- Four of these hang two payload rails and a battery tray under an aircraft's frame; 2,400 a year.
- Datum: the rail's axis, x outward, y up, mm.
- Rail: 10 across, in a rubber bush 13 across whose groove takes a wall 6 thick.
- Frame plate: underside at y = 60, with M3 screws from above at x = -17 and -11, reaching 6 below it.
- Tray: underside at y = 3, edge at x = -22, with an M2.5 screw from above at x = -27, reaching 4 below it.
- The battery fills x below -22, from y = 8 to 53.
- Worst load, in a 3 g landing: 13 N down on the rail, 12 N down on the tray.
- Both sides of the aircraft, front and rear, should use one piece.

Plate, tray and rail all meet this piece in one upright plane, so it is a flat outline milled from 6 mm aluminium 6061-T6, the width of the bush's groove. A flat piece can face either way, and one shape serves all four places.

The stem is 6 mm wide with its inner side at x = -20, which clears the battery by 2 mm. The rail hangs 17 mm beside the stem's middle: 13 N × 17 mm = 221 N mm, over a section modulus of 36 mm³, is about 6 MPa.

At the top the stem widens to 12 mm for the two M3 threads, each 8 deep. A ledge 5 mm thick reaches inward under the tray and is tapped M2.5 right through. An end mill can't cut a sharp corner between ledge and stem, and a radius over 2 mm would lift the tray's edge. So this corner has a radius of 1.5 mm, from a 3 mm cutter, and ends 0.5 mm short of the tray. The outline's other inside corners, under the ledge, round the eye and up the stem's outer side, have the same radius; nothing sits in them.

The eye is 19 mm across round a 13 mm bore, with a lead-in on one side so that the bush's lip slips through. The threads in the edges are drilled last, in a jig.

CAD program (OpenSCAD, mm):

```openscad
// Rail hanger. About the rail's axis: x outward, y up. It carries the battery tray on its ledge.

$fn = 96;
eps = 0.01;

LEAD_IN = 0.3;
ARM_Z = 304;
PLATE_T = 2;
PLATE_GAP = 22;
LOWER_Z = ARM_Z - PLATE_GAP / 2 - PLATE_T;
TRAY_Z = 234;
HANGER_T = 6;
HANGER_X = 33;
HANGER_W = 6;
HANGER_KNEE = 12;
HANGER_FILLET = 1.5;  // from a 3 mm cutter; over 2 would lift the tray's edge
HANGER_SCREWS = [36, 42];
TRAY_SCREW_X = 26;
RAIL_X = 53;
RAIL_Z = 231;
BUSH_D = 13;
EYE_D = 19;
HANGER_THREAD = 8;
LEDGE_T = 5;

inner = HANGER_X - RAIL_X;
top = LOWER_Z - RAIL_Z;
ledge = TRAY_Z - RAIL_Z;
outer = inner + HANGER_W;
tip = TRAY_SCREW_X - 4 - RAIL_X;

module profile() {
    // the inside corners only
    offset(r = -HANGER_FILLET) offset(delta = HANGER_FILLET) {
        polygon([
            [inner, top], [inner, ledge], [tip, ledge],
            [tip, ledge - LEDGE_T], [inner, ledge - LEDGE_T],
            [-5, -4], [0, 6],
            [outer, HANGER_KNEE], [outer, top - 14],
            [outer + 6, top - 9], [outer + 6, top]
        ]);
        circle(d = EYE_D);
    }
}

// A hole down along -y from the face at height y
module hole_down(x, y, r, depth) {
    translate([x, y + eps, 0])
        rotate([90, 0, 0])
            cylinder(r = r, h = depth + eps);
}

difference() {
    linear_extrude(height = HANGER_T, center = true)
        profile();

    // bush bore with its lead-in
    cylinder(d = BUSH_D, h = HANGER_T + 2, center = true);
    translate([0, 0, HANGER_T / 2 - LEAD_IN])
        cylinder(r1 = BUSH_D / 2, r2 = BUSH_D / 2 + LEAD_IN + eps, h = LEAD_IN + eps);

    for (x = HANGER_SCREWS)
        hole_down(x - RAIL_X, top, 1.5, HANGER_THREAD);

    hole_down(TRAY_SCREW_X - RAIL_X, ledge, 1.25, LEDGE_T + eps);
}
```
